A hub motor turns inside a 125 mm robot wheel. This part closes the wheel on the vehicle's side and carries it on the inner bearing. Distances run inboard from the wheel's middle plane.

- Steel rim: end face at 23 mm, bore 88 mm, outside 104 mm, six M3 threads on a 96 mm circle.
- Bearing 6004 with C3 clearance (20 x 42 x 12), from 18 to 30 mm; its outer ring goes in with retaining compound. Hold that ring both ways. A DIN 472 clip for a 42 mm bore may be used.
- Radial shock on this bearing: 1.2 kN.
- Keep the bearing tight up to 85 °C.
- Clear of the fixed windings (radius 26.5 to 37.8, out to 17 mm), the motor's core (out to 13 mm) and the axle's 42 mm flange, which starts at 34 mm.
- Rim and bearing must run true to each other.
- Indoor use, IP22. 1,600 a year.

True running decides the process: the rim's spigot, the bearing seat and the clip groove are turned in one chucking. 6061 aluminium keeps the turning wheel light, but it grows more than the steel bearing when warm. I therefore bore the seat 0.034 mm under 42 mm. The difference in growth is about 0.0005 mm a degree, so the grip lasts for some 68 K, to about 88 °C, on a bearing of full size. One at its lower limit is 0.011 mm smaller; even in a bore dead on size its grip is gone after 46 K, at about 66 °C. From there to 85 °C it is the retaining compound that keeps the ring tight, so it must not be left out.

The bearing sits between a 2 mm shoulder on the inboard side and a circlip, whose groove lies 16.15 to 18 mm from the middle plane.

The seat's wall has an outer radius of 25 mm and ends at 14 mm. It slips inside the windings with 1.5 mm to spare and stops 1 mm short of the core. Inboard the cover is dished out to 32 mm, 2 mm from the axle's flange.

An 87.9 mm spigot centres it in the rim; six 3.4 mm holes take the screws.

The model, in build123d:

```python
"""Inner hub cover. z = 0 is the wheel's middle plane and +z points outboard, so the brief's distances are negative here."""

import math
from build123d import *

TYRE_W = 46
RIM_R, RIM_BORE_R, RIM_SCREW_R = 52, 44, 48
RIM_HALF = TYRE_W / 2
FLANGE_Z = 26
SPOKES = 6
INNER_BEARING_Z = -30
SLIP = 0.05
HUB_GRIP = {6002: 0.014, 6004: 0.017}
HUB_CLIP_R, HUB_CLIP_LAND = 22.25, 4  # DIN 472, 42 bore; length of bore beyond the bearing
CLIP_SLOT = 1.85


def polar(radius, degrees):
    return radius * math.cos(math.radians(degrees)), radius * math.sin(math.radians(degrees))


def outline(points):
    """A face through corners (u, v) or (u, v, radius)."""
    with BuildSketch() as sketch:
        with BuildLine():
            Polyline(*[p[:2] for p in points], close=True)
        make_face()
        for u, v, radius in (p for p in points if len(p) == 3):
            fillet(sketch.vertices().sort_by_distance((u, v, 0))[0], radius)
    return sketch.sketch


def turned(profile):
    """A solid of revolution about z from corners (r, z)."""
    with BuildPart() as body:
        with BuildSketch(Plane.XZ):
            add(outline(profile))
        revolve(axis=Axis.Z)
    return body.part


def ring(bore_r, outer_r, z0, z1):
    return turned([(bore_r, z0), (outer_r, z0), (outer_r, z1), (bore_r, z1)])


RIM_SCREWS = [polar(RIM_SCREW_R, 30 + k * 360 / SPOKES) for k in range(SPOKES)]


def inner_hub_cover_blank():
    spigot, seat, bore = RIM_BORE_R - SLIP, INNER_BEARING_Z, 21 - HUB_GRIP[6004]  # a 6004 bearing
    mouth = AXLE_GROOVE_Z + HUB_CLIP_LAND
    return turned([(18.5, seat - 2), (25, seat - 2), (31, -FLANGE_Z), (RIM_R - 0.6, -FLANGE_Z), (RIM_R, 0.6 - FLANGE_Z), (RIM_R, -RIM_HALF),
                   (spigot, -RIM_HALF), (spigot, 1.6 - RIM_HALF), (spigot - 0.4, 2 - RIM_HALF), (25, 2 - RIM_HALF), (25, mouth), (21.5, mouth),
                   (bore, mouth - 0.5), (bore, seat), (18.5, seat)])


AXLE_GROOVE_Z = INNER_BEARING_Z + 12

with BuildPart() as cover:
    add(inner_hub_cover_blank())
    add(ring(20, HUB_CLIP_R, AXLE_GROOVE_Z, AXLE_GROOVE_Z + CLIP_SLOT), mode=Mode.SUBTRACT)  # its circlip takes inward thrust
    with Locations(*RIM_SCREWS):
        Hole(1.7)

result = cover.part
```
